Design the upper half of a desktop audiometer, which holds its controls. Datum: middle of the operating face, z outward, x toward the operator, y across. The face slopes 10° down toward the operator.

- Keypad laminate, 165 × 261, not proud of the face: 1.56 thick, but 0.31 over the display. Its lead leaves at (38, −104).
- Display 100 × 164.9 × 5.7, centred (−2.26, 1.49), glass at z −3.6 behind 0.7 of squeezed foam. Its 85.9 × 154.1 picture, centred on the datum, stays clear.
- Display bracket: 2.9 mm screws at x −59.3 and 54.7, y −53.5 and 56.5, z −21.7.
- Encoders, M7 bush, 12 mm body: (−3, ±107), z −5.75; 50 N push.
- M3 case screws: (±57, ±100), clamped at z −14.8.
- Lower half: edge from (x −100.6, z −26.3) to (102, −8.6), y ±146; lip 1 thick, 2 high, 2 inside.
- Upright socket panel: inner top edge at x −93.8, z −26; keep it from tipping inward.

Disinfectant wipes. 1,500 yearly.

Everything mounts square to the face, so I mould this in flame-retardant ABS and pull it along z. The general wall is 2.5 mm.

The keypad's recess is 1.66 mm deep, which sinks the film 0.1 mm and shields its edge. Over the display it is only 0.41 deep, leaving a 2.5 mm land between film and foam. The window is 87 × 155 mm, about 0.5 mm clear of the picture all round, with a thin rim at the face.

Each encoder seat is 2.5 mm thick at the bottom of a 16 mm well that admits nut and spanner. Two ribs 12.3 mm apart stop the body from turning, and the well's wall rises 2 mm above the face as a dam against fluid. Bracket posts are 6 mm across. The 8 mm case bosses take flanged brass inserts, whose flanges bear on the lower half. Four gussets stiffen the rear wall and hook over the socket panel. The edge outside the lip's rebate is little over 1 mm thick.

The model, in FreeCAD:

```python
"""Top shell."""

import math

import FreeCAD as App
import Part
from FreeCAD import Placement, Rotation, Vector


def corners(x, y):
    return [(i * x, j * y) for i in (-1, 1) for j in (-1, 1)]


SLOPE, PANEL_Z = 10, 64  # the panel's slope, and the height of its middle
PANEL = Placement(Vector(0, 0, PANEL_Z), Rotation(Vector(0, 1, 0), SLOPE))
WALL, RIB, ROOT_R = 2.5, 1.4, 0.6
SEAM_TILT, SEAM_DROP, REVEAL = 5, 17, 0.5  # the seam slopes half as much as the panel
FOOT_H = 3
SEAM_Z = PANEL_Z - SEAM_DROP - REVEAL
FLOOR_Z = FOOT_H + WALL
TOP_ROWS = [(0, -102, 84.5, 132.5, 1, 1.5), (0.2, -102.3, 92, 137.5, 1.2, 2.5), (0.43, -102.7, 97.6, 142, 1.4, 3.5),
            (0.7, -103.1, 100.9, 145.1, 1.5, 4), (1, -103.5, 102, 146, 1.5, 4)]
HOOD_ROWS = [(1, -103.5, -101, 146, 1.5, 0.4), (1.3, -103.4, -101.1, 145.2, 1.4, 0.4), (1.55, -103.3, -101.2, 143.2, 1.3, 0.4)]
TUB_ROWS = [(0, -101.6, 61, 131.5, 3, 8), (0.08, -101.8, 69, 134.5, 3, 7), (0.3, -102.2, 81, 140, 2.5, 6),
            (0.63, -102.9, 91.7, 144.3, 2, 5), (1, -103.6, 99, 146, 1.5, 4)]
LIP_INSET = 2
LIP_H = 2
LIP_PLAY = 0.25
CASE_SCREWS = corners(57, 100)
CASE_BOSS_D = 8
CASE_BOSS_H = 10
INSERT_D = 4
POST_D = 6
PILOT_D = 2.3
GUSSETS_Y = (-75, -25, 25, 75)
DISPLAY = (100, 164.9)
DISPLAY_T = 5.7
DISPLAY_AT = (-2.26, 1.49)  # the outline's middle from the active area's middle
WINDOW, RIM = (87, 155), 1.5
POCKET_PLAY, POCKET_WALL, FENCE_H = 0.3, 2, 4
GASKET_T = 1
PAD = (10, 148, 5)
SQUEEZE = 0.32
KEYPAD, KEYPAD_R, KEYPAD_PLAY = (165, 261), 1.5, 0.3
OVERLAY_SINK, OVERLAY_T, ADHESIVE_T, RETAINER_T, SPACER_T, CIRCUIT_T = 0.1, 0.26, 0.05, 0.05, 0.15, 0.8
BACKING_T = 0.25  # soft acrylic adhesive, thick enough to let the shell grow against the circuit
OVERLAY_Z = -OVERLAY_SINK - OVERLAY_T
ADHESIVE_Z = OVERLAY_Z - ADHESIVE_T
RETAINER_Z = ADHESIVE_Z - RETAINER_T
SPACER_Z = RETAINER_Z - SPACER_T
CIRCUIT_Z = SPACER_Z - CIRCUIT_T
RECESS_Z = CIRCUIT_Z - BACKING_T
TRAY_Z = RECESS_Z - WALL
LEAD_AT, LEAD_SLOT = (38, -104), (10, 16)  # the keypad's plug
KNOBS = [(-3, -107), (-3, 107)]
ENCODER_W = 12
BUSH_D = 7
BUSH_PLATE = 2.5
ENCODER_Z, ENCODER_PLAY = -5.75, 0.15  # its body lies between two ribs under a sunk seat
SPANNER_HOLE = 16
DAM_D = 19
DAM_H = 2
POCKET_Z = ADHESIVE_Z - WALL
GLASS_Z = POCKET_Z - GASKET_T * (1 - SQUEEZE)
PAD_GAP = PAD[2] * (1 - SQUEEZE)
BRACKET_Z = GLASS_Z - DISPLAY_T - PAD_GAP
BRACKET_DROP = 9
BRACKET_SCREWS = corners(57, 55)
REAR_X = -96.9
REAR_W = 196
REAR_H = 48.5
REAR_PLAY, EDGE_PLAY = 0.2, 0.7  # at the panel's faces and edges: the jack nuts set its place
REAR = Placement(Vector(REAR_X, 0, FLOOR_Z), Rotation(Vector(0, 0, 1), -90))
REAR_PANEL = REAR * Placement(Vector(0, 0, EDGE_PLAY), Rotation(Vector(1, 0, 0), 90))


def placed(shape, placement):
    shape.Placement = placement * shape.Placement
    return shape


def grown(size, margin):
    return size[0] + 2 * margin, size[1] + 2 * margin


def rounded(size, r, r_front=None):
    """A rectangle with round corners, or sharp ones if r is 0."""
    x, y = size[0] / 2, size[1] / 2
    if not r:
        return Part.makePolygon([Vector(-x, -y, 0), Vector(x, -y, 0), Vector(x, y, 0), Vector(-x, y, 0), Vector(-x, -y, 0)])
    r_front = r_front or r
    arcs = [
        Part.makeCircle(radius, Vector(i * (x - radius), j * (y - radius), 0), Vector(0, 0, 1), 90 * k, 90 * k + 90)
        for k, (i, j, radius) in enumerate([(1, 1, r_front), (-1, 1, r), (-1, -1, r), (1, -1, r_front)])
    ]
    edges = []
    for arc, following in zip(arcs, arcs[1:] + arcs[:1]):
        edges += [arc, Part.makeLine(arc.valueAt(arc.LastParameter), following.valueAt(following.FirstParameter))]
    return Part.Wire(edges)


def block(size, r, z, height, at=(0, 0)):
    """A straight block that starts at z and goes up, or down if the height is negative."""
    return Part.Face(rounded(size, r).translated(Vector(*at, z))).extrude(Vector(0, 0, height))


def flared(size, r, z, height, draft, at=(0, 0)):
    """A block that widens away from z by a draft angle."""
    spread = abs(height) * math.tan(math.radians(draft))
    start = rounded(size, r).translated(Vector(*at, z))
    end = rounded(grown(size, spread), r + spread if r else 0).translated(Vector(*at, z + height))
    return Part.makeLoft([start, end], True, True)


def cones(r_low, r_high, z, height, points):
    """Upright cones that stand at z."""
    return [Part.makeCone(r_low, r_high, height, Vector(x, y, z)) for x, y in points]


def cylinders(r, z, height, points):
    return [Part.makeCylinder(r, height, Vector(x, y, z)) for x, y in points]


def seam_depth(x, middle):
    """How deep a shell is at x: both grow shallower toward the front."""
    return middle - x * math.tan(math.radians(SEAM_TILT))


def outline(z, tilt, rear, front, side, r_rear, r_front):
    """A shell's outline on a tilted plane."""
    stretch = 1 / math.cos(math.radians(tilt))
    plan = rounded(((front - rear) * stretch, 2 * side), r_rear, r_front)
    place = Placement(Vector(0, 0, z), Rotation(Vector(0, 1, 0), tilt))
    return placed(plan, place * Placement(Vector((rear + front) / 2 * stretch, 0, 0), Rotation()))


def skinned(plans):
    """A smooth solid through a row of outlines."""
    return Part.makeLoft(plans, True, False, False, 8)


def shell_body(rows, face, seam, wall=0):
    """The solid between a shell's flat face and its seam, or the room that lies a wall's thickness inside it."""
    way, plans = math.copysign(1, seam - face), []
    for k, (share, rear, front, side, r_rear, r_front) in enumerate(rows):
        before, after = rows[max(k - 1, 0)], rows[min(k + 1, len(rows) - 1)]
        lift = wall * (1 - share)

        def inset(column, x):
            rise, run = (after[0] - before[0]) * seam_depth(x, abs(seam - face)), after[column] - before[column]
            return wall if share == 1 else (wall * math.hypot(rise, run) - lift * run) / rise

        plans.append(outline(face + share * (seam - face) + way * lift, way * share * SEAM_TILT, rear + wall, front - inset(2, front),
                             side - inset(3, 0), max(r_rear - wall, 0.8), max(r_front - wall, 0.8)))
    return skinned(plans)


def top_body(wall=0):
    return shell_body(TOP_ROWS, 0, -SEAM_DROP, wall)


def seam_outline(inset):
    """The bottom shell's outline at the seam, set in from its skin."""
    _, rear, front, side, _, r_front = TUB_ROWS[-1]
    return outline(SEAM_Z, SEAM_TILT, rear + inset, front - inset, side - inset, 0.8, r_front + 1.5 - inset)


def rebate():
    """The room in the top shell's edge for the bottom shell's lip."""
    room = Part.Face(seam_outline(LIP_INSET - LIP_PLAY)).extrude(Vector(0, 0, LIP_H + LIP_PLAY))
    return placed(room, PANEL.inverse())


def make_top_shell():
    hood = skinned([outline(-SEAM_DROP * share, -SEAM_TILT * share, *row) for share, *row in HOOD_ROWS])
    shell = top_body().cut(top_body(WALL)).fuse(hood).cut(rebate())

    # the tray under the keypad
    shell = shell.fuse(flared(grown(KEYPAD, WALL), KEYPAD_R + WALL, TRAY_Z, -TRAY_Z - WALL / 2, 6))
    # a fence round the display
    shell = shell.fuse(block(grown(DISPLAY, POCKET_PLAY + RIB), RIB, TRAY_Z, -FENCE_H, DISPLAY_AT))
    shell = shell.cut(flared(grown(DISPLAY, POCKET_PLAY), 0, POCKET_Z, -DISPLAY_T, 1, DISPLAY_AT))

    # the overlay's seat leaves a rim round the window
    rim = block(grown(WINDOW, RIM), RIM + 0.3, 0, ADHESIVE_Z)
    island = block(grown(DISPLAY, POCKET_PLAY + POCKET_WALL), 3.5, ADHESIVE_Z, RECESS_Z - ADHESIVE_Z, DISPLAY_AT)
    seat = block(grown(KEYPAD, KEYPAD_PLAY), KEYPAD_R + KEYPAD_PLAY, 0, RECESS_Z).cut(island).cut(rim)
    shell = shell.cut(seat)
    shell = shell.cut(flared(WINDOW, 0.8, POCKET_Z, -POCKET_Z, 3))
    shell = shell.cut(block(LEAD_SLOT, 2, RECESS_Z, -WALL, LEAD_AT))

    # the knobs' dams and the encoders' seats
    rib_x = (ENCODER_W + 2 * ENCODER_PLAY + RIB) / 2
    rib_w = ENCODER_W - 2
    ribs = [
        Part.makeBox(RIB, rib_w, BUSH_PLATE, Vector(x + i * rib_x - RIB / 2, y - rib_w / 2, ENCODER_Z - BUSH_PLATE))
        for x, y in KNOBS for i in (-1, 1)
    ]
    shell = shell.fuse(cones(DAM_D / 2, DAM_D / 2 - 0.1, RECESS_Z, DAM_H - RECESS_Z, KNOBS))
    shell = shell.fuse(cones(SPANNER_HOLE / 2 + WALL - 0.5, SPANNER_HOLE / 2 + WALL, ENCODER_Z, TRAY_Z - ENCODER_Z, KNOBS))
    shell = shell.cut(cylinders(BUSH_D / 2 + 0.1, ENCODER_Z, WALL, KNOBS))
    shell = shell.fuse(ribs)
    shell = shell.cut(cones(SPANNER_HOLE / 2, SPANNER_HOLE / 2 + 0.1, ENCODER_Z + WALL, DAM_H - ENCODER_Z - WALL, KNOBS))

    # the case's bosses and the bracket's posts
    boss_z = TRAY_Z - CASE_BOSS_H
    post_h = TRAY_Z - BRACKET_Z + BRACKET_DROP
    posts = [(DISPLAY_AT[0] + x, DISPLAY_AT[1] + y) for x, y in BRACKET_SCREWS]
    shell = shell.fuse(cones(CASE_BOSS_D / 2, CASE_BOSS_D / 2 + 0.2, boss_z, CASE_BOSS_H, CASE_SCREWS))
    shell = shell.cut(cylinders(INSERT_D / 2, boss_z, CASE_BOSS_H, CASE_SCREWS))
    shell = shell.fuse(cones(POST_D / 2, POST_D / 2 + 0.2, TRAY_Z - post_h, post_h, posts))
    shell = shell.cut(cones(PILOT_D / 2, PILOT_D / 2 - 0.12, TRAY_Z - post_h, post_h - 1, posts))
    roots = [
        edge for edge in shell.Edges
        if isinstance(edge.Curve, Part.Circle) and edge.isClosed()
        and abs(edge.Curve.Center.z - TRAY_Z) < 0.01
        and round(2 * edge.Curve.Radius - 0.4, 2) in (POST_D, CASE_BOSS_D)
    ]
    shell = shell.makeFillet(ROOT_R, roots)

    # gussets stiffen the rear wall and hook over the rear panel's top edge
    panel_top = PANEL.inverse() * REAR_PANEL * Placement(Vector(0, REAR_H + EDGE_PLAY, -REAR_PLAY), Rotation())
    foot = panel_top.Base.z - 4
    rear_panel = placed(Part.makeBox(REAR_W, REAR_H, 20, Vector(-REAR_W / 2, -REAR_H, 0)), panel_top)
    for y in GUSSETS_Y:
        gusset = flared((12, 1), 0, foot, -foot - WALL / 2, 0.6, (TOP_ROWS[-1][1] + WALL - 0.5 + 6, y))
        shell = shell.fuse(gusset.cut(rear_panel))
    return shell.removeSplitter()


result = make_top_shell()
Part.show(result)
```
